Three fuse-and-cable terminals, live at 600 V, need one common insulating support. It spans between two earthed steel rails in a switch box. Positions are from the lower left corner of the cover.

- Rails: behind the part, from x = 40 to 316, reaching in to z = 41.5 and 404.5. Tapping screws, 6.3 mm, at x = 64 and 100, z = 31.5 and 414.5.
- Terminals: 5 mm copper, 60 mm high, centred at z = 91, 223 and 355. They start at x = 46 and turn back past your part at x = 121.
- Each is held by two M6 screws with nuts and 12 mm washers, at x = 54, 22 mm above and below centre.
- Fuse clips: four M5 screws per terminal, at x = 77 and 93, 18.5 mm above and below centre, stick out 6.8 mm behind the copper.

A cable can pull with 300 N on any terminal. We want 25.4 mm over surfaces from live to earth. 400 a year.

The part is a plain board, 70 × 406 mm, routed from 10 mm GPO-3 laminate. It starts flush with the terminals at x = 46 and ends at 116, so they turn back 5 mm clear of it.

The thickness has two jobs. It swallows the clip screws' ends, which stand 6.8 mm into it, and it carries the cable's pull. With 300 N on the middle terminal, the section through two clip-screw holes sees about 27 MPa in bending.

All terminal and clip holes are 6.6 mm, so one drill makes the eighteen of them. The rail screws get 7.5 mm, which lets the board shift a little to line up with the fuses.

With the rails where the brief has them, the surface distance falls short. Behind the board, the outer terminals' washers come within 21.5 mm of the rails, not 25.4. In front, their copper is 23.5 mm from the rail screws' heads. Round the board's long edges, past which the rails run on, copper and rail are 21.9 mm apart over the surface, and 19.5 mm straight through the air. Caps can't mend the edges, so the rails' designer is asked to move the rails' inner edges out 7 mm, to z = 34.5 and 411.5, and their screw holes 3 mm, to z = 28.5 and 417.5. The board is drawn to suit and fits only the changed rails: its rail holes are at those heights, and its 406 mm leave 8.5 mm beyond their centres. The lowest copper ends at z = 61, and the rail and its screws' heads both reach in to 34.5, so the least distance is then 61 − 34.5 = 26.5 mm, and the same at the top. The washers behind are 28.5 mm from the rails.

The model, in build123d:

```python
"""Load base. The brief's z is y here; the back, which lies on the rails, is at z = 0."""

from build123d import *

HEIGHT = 446
WALL = 2
INSET = 3.5
FLOOR, ROOF, MID = INSET + WALL, HEIGHT - INSET - WALL, HEIGHT / 2
POLE_PITCH = 132
POLE_Z = [MID + i * POLE_PITCH for i in (-1, 0, 1)]
LOAD_X = 85
JAW_SCREW_X = 8
JAW_SCREW_Z = 18.5
JAW_SCREWS = [(i * JAW_SCREW_X, j * JAW_SCREW_Z) for i in (-1, 1) for j in (-1, 1)]
BOARD, BASE_X, BASE_LEN, BASE_SCREW_X = 10, (46, 116), 406, (64, 100)
TERMINAL_SCREWS = [(-31, -22), (-31, 22)]
RAIL_HOLE_Z = 23  # for the changed rails; keeps the screws' heads 26.5 from live copper


def patch(xs, ys, r=0, mode=Mode.ADD):
    with Locations((sum(xs) / 2, sum(ys) / 2)):
        if r:
            RectangleRounded(xs[1] - xs[0], ys[1] - ys[0], r, mode=mode)
        else:
            Rectangle(xs[1] - xs[0], ys[1] - ys[0], mode=mode)


def holes(d, points, plane=Plane.XY, depth=None):
    with Locations(plane), Locations(*points):
        Hole(d / 2, depth)


def about(size, middle=0):
    return middle - size / 2, middle + size / 2


with BuildPart() as p:
    with BuildSketch():
        patch(BASE_X, about(BASE_LEN, MID), 2)
    extrude(amount=BOARD)
    holes(7.5, [(x, z) for x in BASE_SCREW_X for z in (FLOOR + RAIL_HOLE_Z, ROOF - RAIL_HOLE_Z)])
    holes(6.6, [(LOAD_X + x, z + y) for z in POLE_Z for x, y in TERMINAL_SCREWS + JAW_SCREWS])

result = p.part
```
